Design the rolling disc for a small tracked robot's wheels. Each wheel has two, bolted to the ends of a hub.

- Rolling diameter 39 mm, on the inside of a moulded plastic track. There it crosses windows in the links 2.6 mm wide and 4.6 mm long, and must roll over them without dropping in.
- Hub: a 9.9 mm pilot, 1.4 mm long, and three M3 threads at 8.5 mm radius. The screw heads are 5.5 mm across.
- Load: 38 N on a wheel at full spring travel, which one disc may carry alone on uneven ground.
- Dust and grit get in between the discs and should find a way out.
- Keep it light, since a robot carries twenty; that makes 10,000 a year. Some tooling can be paid for.

Ten thousand identical flat pieces a year pay for a progressive die. The disc is pierced and blanked complete from 2 mm 5052 strip, then tumbled and anodised against wear.

At 2 mm the rim is narrower than the links' windows, so length has to keep it up: over a 4.6 mm gap a 39 mm disc dips only 4.6² / (8 x 19.5) = 0.14 mm, which the track won't feel.

The 10 mm bore locates on the hub's pilot, so the 3.2 mm screw holes only clamp. Three curved windows, 5 mm wide on a 12.5 mm radius, lie between the screws and clear of their heads. They take away about a sixth of the metal and let grit fall out. The rim outside them is still 4.5 mm deep, and the spokes are as wide as the windows are long. Corners of 1.5 mm radius spare the punches.

CAD program (OpenSCAD, mm):

```openscad
// Wheel disc.

$fn = 96;

SHEET = 2;
M3_CLOSE = 3.2;
WHEEL_D = 39;
POST_R = 8.5;
KIDNEY_R = 12.5;
KIDNEY_W = 5;
KIDNEY_ARC = 60;
KIDNEY_CORNER = 1.5;
DISC_BORE = 10;

function polar(radius, angle) = [radius * cos(angle), radius * sin(angle)];

module kidney() {
    offset(r = KIDNEY_CORNER)
        offset(delta = -KIDNEY_CORNER)
            intersection() {
                difference() {
                    circle(KIDNEY_R + KIDNEY_W / 2);
                    circle(KIDNEY_R - KIDNEY_W / 2);
                }
                polygon([
                    [0, 0],
                    polar(WHEEL_D, -KIDNEY_ARC / 2),
                    polar(WHEEL_D, KIDNEY_ARC / 2)
                ]);
            }
}

module disc() {
    linear_extrude(SHEET)
        difference() {
            circle(d = WHEEL_D);
            circle(d = DISC_BORE);
            for (a = [0, 120, 240]) {
                rotate(a)
                    translate([POST_R, 0])
                        circle(d = M3_CLOSE);
                rotate(a + 60)
                    kidney();
            }
        }
}

disc();
```
